The welded hub of a robot's floor stand has a deck plate on four diagonal beams. This part closes one side of the hub between two beams and holds up the deck's edge.

Datum: hub centre, at the deck's underside.
- Deck: 880 mm square, 28 mm thick, mild steel.
- Beams: 60 mm wide, 160 mm deep, tops against the deck, running out from the centre at 45 degrees to the deck's sides.
- The robot's base presses on the deck through four pads, 208 mm square, centred at (±296, ±296).
- In an emergency stop one pad pushes down with up to 57 kN.
- The base's M24 bolts enter the deck at (±330, ±265) and (±265, ±330); keep 20 mm clear round them.
- Stay within the deck's outline and above the beams' undersides.
- Indoors, splashed with water and mortar.
- 240 a year.

The part has to carry a pad's load sideways into the beams, so it is a short, deep girder. Rolled steel channel does this with two saw cuts; a folded or welded section would add work and no strength that is needed. The section is UPE 140, a stock size of 140 x 65 with 5 mm in the web and 9 mm in the flanges. The same outside with 8 mm walls all round is not a stock rolled size, and would have to be folded or welded.

The web stands 375 mm from the centre. That puts it under the pads, which reach from 192 to 400 mm, and leaves 33 mm beside the nearest bolts. The flanges point outward and end at 440 mm, level with the deck's edge.

Both ends are mitred at 45 degrees to lie flat on the beams' sides for welding. The channel is 665 mm long at the web and 795 mm at the flange tips.

If one channel took the whole 57 kN, its web would see 57,000 / (5 × 122) = 93 MPa in shear, below the 136 MPa at which S235 yields in shear. Bending is smaller still, since the pad's centre is only 37 mm from the web's end. S235 welds well to the other hub parts and takes the same paint.

The model, in build123d:

```python
"""Hub channel.

The origin is the middle of the web's back, 375 from the hub's centre and 70 below the deck's underside.
x runs along the channel, y up and z outward from the hub.
"""

import math
from types import SimpleNamespace
from build123d import *

BEAM = SimpleNamespace(w=60, h=160, wall=6, r=9)  # EN 10210 hollow sections
HUB_BACK, CHANNEL = 375, SimpleNamespace(w=65, h=140, web=5, flange=9)  # UPE 140; the rounding of its inner corners is not drawn
END_PLATE = (144, 150, 8)
BEAM_MITRE, RING_MITRE = ((BEAM.w / 2 + t) * math.sqrt(2) for t in (0, END_PLATE[2]))

with BuildPart() as channel:
    with BuildSketch(Plane.YZ):
        Rectangle(CHANNEL.h, CHANNEL.w, align=(Align.CENTER, Align.MIN))
        with Locations((0, CHANNEL.web)):
            Rectangle(CHANNEL.h - 2 * CHANNEL.flange, CHANNEL.w, align=(Align.CENTER, Align.MIN), mode=Mode.SUBTRACT)
    extrude(amount=HUB_BACK + CHANNEL.w, both=True)
    for side in (1, -1):
        split(bisect_by=Plane((side * (HUB_BACK - BEAM_MITRE), 0, 0), z_dir=(-side, 0, 1)))

result = channel.part
```
